Needed: 10,000 wheels a year for the next-to-last stage of a servo gear train.

The wheel is fixed on a pinion and turns with it. Datum: the pinion's axis and the shoulder on which the wheel seats. Above the shoulder the pinion has a stub 1.6 mm long: 11 teeth, module 0.5, shift +0.4, 20°, turned down to Ø5.8. Below Ø5.2 there are fillets between its teeth.

The driver has 12 teeth, module 0.3, shift +0.45, 20°, at 9.3 mm centres, from 0.3 below the shoulder to 1.7 above it. The ratio is 50:12.

A Ø6.4 hub turns 11.0 mm from the axis, and another wheel turns 0.4 below the shoulder plane. The housing's wall has 8 mm radius.

At stall the wheel passes 0.42 N·m. Backlash shows at the car's steering: aim for 0.02 mm. It runs greased, at up to 381 rpm.

0.42 N·m at 7.5 mm radius is 56 N on the teeth, over a face of only 1.6 mm. That gives an estimated 450 MPa at the roots, to be tested, and rules out a light alloy with any margin for fatigue. The wheel is stainless 420, turned, broached, hobbed and hardened to 45 HRC.

It has 50 teeth with a shift of −0.45, which cancels the driver's and keeps the 9.3 mm centres. The tips then come to Ø15.3 and pass the neighbouring hub by 0.13 mm. The 0.02 of backlash is taken off this wheel's teeth.

The disc is flat and as thick as the stub is long, so the driver covers its whole face.

The hole copies the pinion's teeth. It is Ø5.78 at the tips, 0.02 tight, which centres the wheel; the flanks carry the torque. Between the teeth it stops at Ø5.2, clear of the fillets.

The part in FreeCAD (millimetres):

```python
"""Third wheel."""

import math

import FreeCAD as App
import Part
from FreeCAD import Vector

PRESS = 0.02


class Gear:
    def __init__(self, module, teeth, shift, backlash=0.0):
        self.module = module
        self.teeth = teeth
        self.shift = shift
        self.backlash = backlash

    @property
    def tip_d(self):
        return self.module * (self.teeth + 2 + 2 * self.shift)

    @property
    def root_d(self):
        return self.module * (self.teeth - 2.5 + 2 * self.shift)

    def half_tooth(self, radius):
        """Half the angle that a tooth takes up at this radius, in degrees."""
        alpha, pitch_r = math.radians(PRESSURE_ANGLE), self.module * self.teeth / 2
        thickness = self.module * (math.pi / 2 + 2 * self.shift * math.tan(alpha)) - self.backlash
        local = math.acos(min(1, pitch_r * math.cos(alpha) / radius))
        return math.degrees(thickness / (2 * pitch_r) + math.tan(alpha) - alpha - math.tan(local) + local)


PRESSURE_ANGLE, CLOSE_BACKLASH = 20, 0.02  # it comes off the wheels; close in the last two stages, for 0.7 degrees of play at the horn
THIRD_WHEEL = Gear(0.3, 50, -0.45, CLOSE_BACKLASH)
THIRD_PINION = Gear(0.5, 11, 0.4)


class Pinion:
    """A pinion whose teeth are turned down to a stub at one end, where the wheel is pressed on."""

    def __init__(self, gear, stub_d, stub_l, socket_d):
        self.gear = gear
        self.stub_d = stub_d
        self.stub_l = stub_l
        self.socket_d = socket_d  # between the teeth of the wheel's hole, which end above the pinion's root fillets


THIRD = Pinion(THIRD_PINION, 5.8, 1.6, 5.2)


def polar(radius, angle):
    return Vector(radius * math.cos(math.radians(angle)), radius * math.sin(math.radians(angle)), 0)


def teeth_outline(gear):
    """Involute teeth, the first of them on +x."""
    root, tip, pitch = gear.root_d / 2, gear.tip_d / 2, 360 / gear.teeth
    start = max(root, gear.module * gear.teeth / 2 * math.cos(math.radians(PRESSURE_ANGLE)))
    radii = [start + (tip - start) * (k / 4) ** 1.5 for k in range(5)]
    foot, edges = gear.half_tooth(start), []
    for middle in (k * pitch for k in range(gear.teeth)):
        rise, fall = [[polar(r, middle + side * gear.half_tooth(r)) for r in radii] for side in (-1, 1)]
        for flank in (rise, fall):
            curve = Part.BSplineCurve()
            curve.interpolate(flank)
            edges.append(curve.toShape())
        edges.append(Part.Arc(rise[-1], polar(tip, middle), fall[-1]).toShape())
        edges.append(Part.Arc(*[polar(root, middle + a) for a in (foot, pitch / 2, pitch - foot)]).toShape())
        if start > root:
            for side in (-1, 1):
                edges.append(Part.makeLine(polar(root, middle + side * foot), polar(start, middle + side * foot)))
    return Part.Face(Part.Wire(Part.sortEdges(edges)[0]))


def stub_socket(pinion):
    """The toothed hole that takes a pinion's stub: round and tight on the tips, true to the flanks, clear of the fillets at the roots."""
    teeth = teeth_outline(pinion.gear).extrude(Vector(0, 0, pinion.stub_l))
    stub = Part.makeCylinder((pinion.stub_d - PRESS) / 2, pinion.stub_l)
    stub.rotate(Vector(0, 0, 0), Vector(0, 0, 1), 180 / pinion.gear.teeth)  # the seam goes between two teeth
    core = Part.makeCylinder(pinion.socket_d / 2, pinion.stub_l)
    return teeth.common(stub).fuse(core).removeSplitter()


gear = THIRD_WHEEL
pinion = THIRD

wheel = teeth_outline(gear).extrude(Vector(0, 0, pinion.stub_l))
wheel = wheel.cut(stub_socket(pinion))

result = wheel
Part.show(result)
```
